The nose of a 10 kg robot mower rides on two swivelling casters. This part joins each wheel to its steel swivel stem.

Datum: the wheel's axle; heights are above it.

- Wheel: 80 mm across, 36 mm wide over its bearing spacers, on an M6 screw 55 mm long with a lock nut.
- Stem: upright, 22 mm ahead of the axle, 9.95 mm across. Its head, 16 mm across and 3 mm high, lies under this part with its top at 46 mm.
- A bush flange above bears on this part at 59 mm.
- A housing screw, 24 mm behind the stem's axis, is driven from below through this part before the wheel goes in.
- Loads: 98 N upright, or 50 N sideways at the ground.
- Wet grass, grit, hose water.
- The wheel goes in from below by hand. 40,000 a year.

Glass-filled nylon takes knocks and wet and moulds in one piece, with the legs drawn in the mould's opening direction.

Sideways load governs. The axle screw clamps both legs against the wheel's spacers, so they share it: at most 50 N × 40 mm / 2 = 1 N·m each. At the axle hole a leg is 22 mm wide and 3.5 mm thick, less a 6.2 mm hole, which gives about 31 MPa. That is well within the material. The legs widen and thicken upward to the crown.

The crown is 4 mm thick. From it a boss rises to the bush at 59 mm, so the stem stands in 13 mm of plastic rather than 4. For draft its hole narrows from both ends to 9.86 mm, and so grips the stem over the middle 8.6 mm. Four gussets tie the boss to the corners. The boss's top passes the upright load to the bush; the stem's head clears the wheel by 5 mm.

A 9 mm hole behind the boss lets the screwdriver through. Inside, the legs' ends are bevelled, which leads the wheel in.

The part in CadQuery (millimetres):

```python
"""Caster fork. The origin lies on the floor under the stem, z up and the nose toward -y; the wheel's axle is at y = 22, z = 40, so heights here are 40 more than those above the axle."""

import math
import cadquery as cq

RIB_DRAFT = 0.6  # degrees
TRAIL = 22
CASTER_R = 40
STEM_SHANK = 9.95
CROWN_Z = 86
FORK_TOP = 99
FORK_IN = 18
FORK_OUT = 21.5
HALL_PITCH = 48


def turned(*profile):
    """A profile of (r, z) turned about z."""
    return cq.Workplane("XZ").polyline(profile).close().revolve(360, (0, 0), (0, 1))


def boss(d, root, tip):
    """A boss that is d across at its tip."""
    root_r = d / 2 + abs(tip - root) * math.tan(math.radians(RIB_DRAFT))
    return turned((0, root), (root_r, root), (d / 2, tip), (0, tip))


def lean(z):
    return (z - CASTER_R) * 0.009


top, low = CROWN_Z + 4, CASTER_R - 10

fork = (
    cq.Workplane("XZ", origin=(0, 40, 0))
    .polyline([
        (FORK_IN - lean(low), low),
        (FORK_OUT + lean(low), low),
        (FORK_OUT + lean(top), top),
        (-FORK_OUT - lean(top), top),
        (-FORK_OUT - lean(low), low),
        (lean(low) - FORK_IN, low),
        (lean(CROWN_Z) - FORK_IN, CROWN_Z),
        (FORK_IN - lean(CROWN_Z), CROWN_Z),
    ])
    .close()
    .extrude(60)
    .edges("|Y").edges(">>Z[-2]").fillet(2)
)

side = (
    cq.Workplane("YZ", origin=(-30, 0, 0))
    .polyline([(-14, top), (-13.8, CROWN_Z - 4), (TRAIL - 6, low), (TRAIL + 10, low), (TRAIL + 12, top)])
    .close()
    .extrude(60)
    .edges("|X").edges("<Z").edges("<Y").fillet(10)
    .edges("|X").edges("<Z").edges(">Y").fillet(9)
)
fork = fork.intersect(side).union(boss(17, top - 1, FORK_TOP))

for x, y in ((19, 29), (-19, 29), (19, -10), (-19, -10)):  # gussets from the boss to the corners
    reach = math.hypot(x, y)
    gusset = (
        cq.Workplane("XY", origin=(0, 0, top - 1))
        .center((6 + reach) / 2, 0)
        .rect(reach - 6, 2.4)
        .extrude(FORK_TOP - top + 1, taper=RIB_DRAFT)
        .intersect(turned((0, top - 1), (reach, top - 1), (reach, top + 0.5), (8, FORK_TOP - 1.5), (0, FORK_TOP - 1.5)))
    )
    fork = fork.union(gusset.rotate((0, 0, 0), (0, 0, 1), math.degrees(math.atan2(y, x))))

# lets the driver reach the housing's rear screw
fork = fork.cut(boss(9, CROWN_Z - 1, top + 1).translate((0, HALL_PITCH / 2, 0)))

# leads the wheel in
lead_in = (
    cq.Workplane("XZ", origin=(0, 50, 0))
    .polyline([
        (-FORK_IN - 1.5, low - 1),
        (FORK_IN + 1.5, low - 1),
        (FORK_IN - 0.2, low + 4.5),
        (0.2 - FORK_IN, low + 4.5),
    ])
    .close()
    .extrude(70)
)
fork = fork.cut(lead_in)

waist = (CROWN_Z + FORK_TOP) / 2
fork = fork.cut(boss(STEM_SHANK - 0.09, CROWN_Z - 1, waist))
fork = fork.cut(boss(STEM_SHANK - 0.09, FORK_TOP + 1, waist))

# The axle's hole in the left leg, with its lead-in
axle_pin = (
    cq.Workplane("XY", origin=(0, TRAIL, CASTER_R))
    .polyline([
        (FORK_IN - 2, 0),
        (FORK_IN - 2, 3.1),
        (FORK_OUT - 0.5, 3.1),
        (FORK_OUT + 0.1, 3.7),
        (30, 3.7),
        (30, 0),
    ])
    .close()
    .revolve(360, (0, 0), (1, 0))
)
fork = fork.cut(axle_pin).cut(axle_pin.mirror("YZ"))

result = fork
```
